Steel sheet slides too easily on a bare magnetic face. A replaceable ring round that face should add grip, and show when it is worn out.

Datum: the carrier flange it rests on, 40 mm square. From it a boss stands 4 mm high: first a neck 34.2 round for 1.5 mm, then a seat of 35.2. Through the middle comes the steel face, 32 round and 24.2 across flats, ending 10.4 mm from the flange. The ring has to touch the sheet first, yet let the steel come down fully; every newton that this takes is lost from the hold, so keep it under 30 N. The next ring's axis is 40.5 mm away.

It meets dry and oily sheet at 5 to 70 °C. Fitters change it by hand, without tools. Plan for 1,800 a year plus spares.

At this volume a mould pays, and it forms tread, wear mark and snap bead in one shot. The material is soft thermoplastic polyurethane, 55 Shore A, for grip and wear.

The ring is 10.7 mm high, so a new tread stands 0.3 mm proud of the steel. The skirt round the boss acts as the spring, and about 26 N should press the tread level; a test must confirm it.

Twenty V-shaped scales form the tread, 0.8 mm high in two tiers. The upper tier is 0.15 mm high. When it has worn away, half of the 0.3 mm is left, so the ring still works when it is due.

At the back a bead reaches 0.5 mm inward behind the boss's seat. It is soft enough to strip off the mould's core and to snap on by hand. The outside has 2.5 degrees of draft. Beside the flats the ring would be thick, so pockets 3.2 mm deep core it out.

CAD program (build123d, mm):

```python
"""Friction ring. Polyurethane, 55 Shore A. z = 0 is the top of the tread; a bead at the back snaps behind the carrier's seat."""

import math
from build123d import *

RING_H = 10.7
FACE_D, FACE_FLATS, FACE_SETBACK = 32, 24.2, 0.3
SEAT_D, SEAT_H, NECK_D, NECK_H = 35.2, 4, 34.2, 1.5  # the ring snaps into the neck
RING_D, RING_DRAFT, RING_LAND, TREAD_H = 40, 2.5, 1, 0.8
WEAR_H = FACE_SETBACK / 2  # the upper tier is the wear mark: it is gone while the tread still bears half its load
SCALES = [((41.5, 57.5, 74, 90, 106, 122.5, 138.5), (16.8, 1.4, 4.1), (18.2, 1, 3.2)),
          ((0,), (12.8, 1.8, 6.4), (14.8, 0.9, 5.6)),
          ((-21, 21), (13.9, 1.7, 6.8), (15.6, 1, 5.8))]
RING_CORE_X, RING_CORE_H, RING_CORE_R = 14.2, 3.2, 0.8  # cores out the thick sides
RING_SKIRT_H = SEAT_H + 0.4


def flatted(d, x_size, y_size, radius=0):
    """A circle with two flats."""
    with BuildSketch() as outline:
        Circle(d / 2)
        Rectangle(x_size or 2 * d, y_size or 2 * d, mode=Mode.INTERSECT)
        if radius:
            fillet([v for v in outline.vertices() if abs(v.X) > 0.1 and abs(v.Y) > 0.1], radius)
    return outline.sketch


def scale_outline(tip, tip_r, rim_w):
    """One scale of the tread: a V with a round tip that points to the ring's middle."""
    rim, centre = RING_D / 2, tip + tip_r
    lean = math.atan2(rim_w / 2, rim - centre) - math.asin(tip_r / math.hypot(rim_w / 2, rim - centre))
    x, y = centre - tip_r * math.sin(lean), tip_r * math.cos(lean)
    with BuildSketch() as outline:
        with BuildLine():
            ThreePointArc((x, y), (tip, 0), (x, -y))
            Polyline((x, -y), (rim, -rim_w / 2), (rim, rim_w / 2), (x, y))
        make_face()
    return outline.sketch


lean = math.tan(math.radians(RING_DRAFT))
seat, land = RING_H - RING_SKIRT_H, RING_H - RING_LAND
with BuildPart() as ring:
    with BuildSketch(Plane.XY.offset(TREAD_H)):
        Circle(RING_D / 2)
    extrude(amount=RING_H - TREAD_H)
    for tier, (z, height) in enumerate(((WEAR_H, TREAD_H - WEAR_H), (0, WEAR_H))):
        with BuildSketch(Plane.XY.offset(z)):
            for angles, *tiers in SCALES:
                with Locations(*[Rot(0, 0, a + half) for a in angles for half in (0, 180)]):
                    add(scale_outline(*tiers[tier]))
        extrude(amount=height)
    with BuildSketch(Plane.XZ):
        Polygon((0, 0), (RING_D / 2 - lean * land, 0), (RING_D / 2, land), (RING_D / 2, RING_H), (0, RING_H), align=None)
    revolve(axis=Axis.Z, mode=Mode.INTERSECT)
    with BuildSketch():
        add(flatted(FACE_D, FACE_FLATS, 0))
    extrude(amount=seat, mode=Mode.SUBTRACT)
    with BuildSketch(Plane.XZ):
        Polygon((0, seat), (SEAT_D / 2, seat), (SEAT_D / 2, RING_H - NECK_H), (NECK_D / 2, RING_H - NECK_H),
                (NECK_D / 2, RING_H - NECK_H / 2), (SEAT_D / 2, RING_H), (0, RING_H), align=None)
    revolve(axis=Axis.Z, mode=Mode.SUBTRACT)
    with BuildSketch(Plane.XY.offset(seat)) as cores:
        Circle(NECK_D / 2)
        Rectangle(2 * RING_CORE_X, RING_D, mode=Mode.SUBTRACT)
        fillet([v for v in cores.vertices() if abs(v.Y) > 1], RING_CORE_R)
    extrude(amount=-RING_CORE_H, mode=Mode.SUBTRACT)

result = ring.part
```
